A swinging arm on a camera crane turns on an upright steel pin. Design the piece that closes the top of that joint, so that the arm can't jump off when the vehicle hits a hole.

Datum is the pin's flat top, z up. The pin is 30 mm in diameter and has an M12 thread 26 mm deep in its end. Round it sits the arm's plastic bush with a flange of 42 mm diameter, whose top lies at z = −0.2. The arm swings 60 degrees each way and must stay free, however hard the fastener is tightened. About 75 kg hangs on the arm; thrown up at 1 g it hits your piece with roughly 750 N. Rain should not run straight into the bush. We need two a year.

A thick washer does this job, turned from aluminium bar. Its flat underside seats on the end of the pin, so the screw clamps cap to pin while the bush flange keeps its 0.2 mm. The arm stays free at any tightness.

The outside is 56 mm, which covers the 42 mm flange by 7 mm all round. That catches the arm if it lifts and sheds rain beyond the bush. The rim is 12 mm thick. From there the top slopes up to a 28 mm land at 16 mm, so water runs off and an M12 screw head has a flat seat.

With 750 N at the rim the stress is trivial. The screw's seat matters more: an 18 mm head bears on only about 87 mm² round the chamfered bore. I therefore limit the screw to 15 kN, or 172 MPa, which is ample against 750 N. The bore is 13 mm, and its edges and the lower rim are chamfered 0.8 mm.

The model, in OpenSCAD:

```openscad
// Elbow cap.

$fn = 96;

bore_r = 6.5;
outer_r = 28;
top_r = 14;      // flat top, where the cone ends
rim_h = 12;
height = 16;
lead = 0.8;      // lead-in chamfer on each square outer corner

// A turned outline (radius, z), counter-clockwise
module cap() {
    rotate_extrude()
        polygon([
            [bore_r, lead],
            [bore_r + lead, 0],
            [outer_r - lead, 0],
            [outer_r, lead],
            [outer_r, rim_h],
            [top_r, height],
            [bore_r + lead, height],
            [bore_r, height - lead]
        ]);
}

cap();
```
